Every robot we ship needs a plate on its back with the maker's data, serial number, load limits and lifting instructions. It has to stay readable for the robot's life, in a welding cell with spatter, dust and cleaning agents.

It goes on a flat, powder-coated steel lid, 260 mm wide and 254 mm high. From the middle of the lid's lower edge, two screw heads of 9.5 mm diameter sit 110 mm to each side, at a height of 245 mm. The lid is taken off for service, so these heads must stay free. The plate carries no load, and nobody should cut a hand on it. Please plan for 1,500 a year.

5052 aluminium doesn't rust, and it stands up to mild cleaning agents. The blank is laser-cut from 1 mm sheet, so it needs no cutting tool.

At 217 × 176 mm there is plenty of room for the text and a lifting diagram. Plain print could wear off under spatter and cleaning, so the text and the diagram are laser-engraved, about 0.2 mm deep, before the plate is glued on. The program leaves them out, because the serial number differs from plate to plate. Centred 148 mm above the lid's lower edge, the plate ends at 236 mm, about 4 mm below the screw heads. At each side, 21 mm of flat lid remains.

The plate has no holes. It is glued on, which leaves the lid whole, and at 1 mm thick it lies flat on the sheet. The corners have a 3 mm radius, so they don't stab a hand or lift easily. That alone doesn't make the plate safe to touch: laser cutting leaves its edges square, and can leave a burr that cuts a hand. Before the plate is glued on, its edges are therefore deburred and the front one is rounded to 0.3 mm all the way round.

CAD program (FreeCAD, mm):

```python
"""Type plate.

The origin is the middle of its back, 148 above the lid's lower edge. On the lid, y points down and z away from the sheet.
The text and the lifting diagram are laser-engraved in the front, about 0.2 deep, and not drawn here.
"""

import FreeCAD as App
import Part
from FreeCAD import Vector

TYPE_PLATE = (217, 176, 194)  # width, height, and how high its middle sits above the floor; the lid's lower edge is at 46


def pad(u, v, r, height):
    box = Part.makeBox(u, v, height, Vector(-u / 2, -v / 2, 0))
    corners = [e for e in box.Edges if abs(e.CenterOfMass.z - height / 2) < 1e-3]
    return box.makeFillet(r, corners)


part = pad(*TYPE_PLATE[:2], 3, 1)
front = [e for e in part.Edges if abs(e.CenterOfMass.z - 1) < 1e-3]
part = part.makeFillet(0.3, front)  # the front edge, which hands can touch

result = part
Part.show(result)
```
